Drips and mortar splashes can fall through the open top of a site robot's cabinet, and this part keeps them off the electrics below. It rests on two 40 mm steel cross tubes with 5 mm walls, centred 45 and 290 mm behind the cabinet's face, between posts whose inner faces are 816 mm apart. Between the front and middle posts each side is open for 205 mm, out to a side panel 40 mm beyond the posts' inner faces; a rail over this opening runs 15 mm above the tubes. A vertical backplate, ending 314 mm behind the face, closes the space at the rear. Three aerial leads must come down through it in grommets made for 12 mm holes in 2 mm sheet; from the cabinet's centre line and face they are at (-392, 96), (352, 98) and (398, 96). It carries no load beyond its own weight and must come off for repairs. The yearly need is 100.

The supports are level and there is no load, so a flat sheet will do without folds, with its sides sealed as described below. It is laser-cut from DC01 and painted. The grommets settle the thickness at 2 mm.

It measures 812 × 309 mm. That leaves 2 mm to the posts on each side, so it slides in from the front after the frame is welded and painted. The rear edge is flush with the back of the backplate and covers its top.

The sheet alone isn't tight at the sides. For 205 mm between the posts, drips and splashes would run off its edge into the 42 mm between it and the side panel, and fall into the cabinet. So a closed-cell foam strip 205 mm long, 45 mm wide and 20 mm high closes each side. It is stuck under the rail after painting, and the side panel squeezes it by 3 mm against the sheet's edge. The rail is 13 mm above the sheet, so the strip covers the whole edge and reaches 5 mm below it.

Four M5 screws hold it, two in each cross tube, 250 mm either side of the middle. The tubes' 5 mm walls take the threads, and the sheet has 5.5 mm holes for some adjustment. The outermost lead leaves only 2 mm of metal between its 12 mm hole and the sheet's edge. With no load on the sheet I accept that, but it has to be handled with care before fitting.

The model, in FreeCAD, without the foam strips:

```python
"""Roof, without the foam strips that close the gaps between its side edges and the side panels."""

import FreeCAD as App
import Part
from FreeCAD import Vector

HALF = 450  # half the width
SKIN = 2  # sheet of panels, doors and skirts
INNER = HALF - SKIN
AERIAL_AT, WHIP_AT, DOME_AT = (-422, 96), (398, 96), (352, 98)
TUBE = 40
POST_YS = (45, 290, 768)  # middles
BULKHEAD_Y, BULKHEAD_T = POST_YS[1] + TUBE / 2, 4  # carries the electrics
ROOF_SCREW_X = 250
CLEAR = {3: 3.4, 4: 4.5, 5: 5.5, 6: 6.6, 8: 9, 10: 11, 12: 13.5, 16: 17.5}  # ISO 273 clearance holes


def holes(points, d, depth):
    return [Part.makeCylinder(d / 2, depth + 2, Vector(x, y, -1)) for x, y in points]


def rounded(x0, x1, y0, y1, r, height):
    """A plate with its upright edges rounded."""
    plate = Part.makeBox(x1 - x0, y1 - y0, height, Vector(x0, y0, 0))
    return plate.makeFillet(r, [e for e in plate.Edges if e.BoundBox.ZLength > height / 2])


AERIAL_STUD, AERIAL_WAY = (-392, AERIAL_AT[1]), 12

roof = rounded(TUBE + 2 - INNER, INNER - TUBE - 2, 5, BULKHEAD_Y + BULKHEAD_T, 3, SKIN)
roof = roof.cut(holes([(x, y) for x in (-ROOF_SCREW_X, ROOF_SCREW_X) for y in POST_YS[:2]], CLEAR[5], SKIN))
roof = roof.cut(holes([AERIAL_STUD, WHIP_AT, DOME_AT], AERIAL_WAY, SKIN))

result = roof
Part.show(result)
```
